This part joins a small stepper motor to the bearing housing of a turntable, so that a belt can drive the spindle. Both bodies stand on top of it with their shafts pointing down. The datum is the spindle's axis at the housing's foot.

- Housing: foot 54 across, bore 24, four M4 threads on a 45 circle, at 45° to the line of centres. A shaft circlip turns inside the bore.
- Motor: axis 58.61 away, flange 42.3 square, four M3 threads 4.5 deep on a 31 square, pilot 22 across and 2 high.
- The pulleys begin 7 below the foot. The belt runs 18.5 below it and pulls the axes together with about 50 N.

The belt is endless and has no tensioner, so its tension must be set here. We build 200 a year, and it works dry inside a box.

A flat plate is enough, since both bodies sit on the same face. It is laser cut from 3 mm 5052-H32 and tumbled, with no machining.

Three millimetres is more than the motor's 2 mm pilot, so the pilot does not stand through. It leaves M3 × 6 screws 3 mm of thread in the motor. The belt's 50 N acts 17 mm below the plate's middle. At the inner motor slots, where 47 mm of width is left, that gives 50 × 17 / (47 × 3² / 6) = 12 MPa.

Belt tension comes from slots. The four screw slots and the pilot's opening are all 3 mm longer than wide, along the line of centres, so the motor shifts 1.5 mm each way. The pilot's slot is 22.4 wide, which keeps the motor in line as it moves.

The outline is 112.6 × 54 with 6 mm corners. The spindle's hole is 24, like the housing's bore, so the circlip can be reached from below.

The part in build123d (millimetres):

```python
"""Motor plate. The origin is on the spindle's axis at the plate's underside, 3 mm below the housing's foot; x runs toward the motor, z up."""

import math
from build123d import *

CLEAR = {3: 3.4, 4: 4.5, 5: 5.5, 6: 6.6}  # ISO 273 clearance holes
HOUSING_D = 54
HOUSING_PCD = 45
LIP_BORE = 24
CENTRES = 58.61  # follows from the belt's length
MOTOR_HOLES, MOTOR_PILOT = 31, 22  # NEMA 17
MOTOR_PLATE_T = 3
TENSION = 3
CUT = Mode.SUBTRACT


def polar(r, angle):
    return r * math.cos(math.radians(angle)), r * math.sin(math.radians(angle))


def bolt_circle(d):
    return [polar(d / 2, 45 + 90 * k) for k in range(4)]


with BuildPart() as plate:
    with BuildSketch():
        with Locations((CENTRES / 2, 0)):
            RectangleRounded(CENTRES + HOUSING_D, HOUSING_D, 6)
        Circle(LIP_BORE / 2, mode=CUT)
        with Locations(*bolt_circle(HOUSING_PCD)):
            Circle(CLEAR[4] / 2, mode=CUT)
        with Locations((CENTRES, 0)):  # slots to tighten the belt
            SlotCenterToCenter(TENSION, MOTOR_PILOT + 0.4, mode=CUT)
            with GridLocations(MOTOR_HOLES, MOTOR_HOLES, 2, 2):
                SlotCenterToCenter(TENSION, CLEAR[3], mode=CUT)
    extrude(amount=MOTOR_PLATE_T)

result = plate.part
```
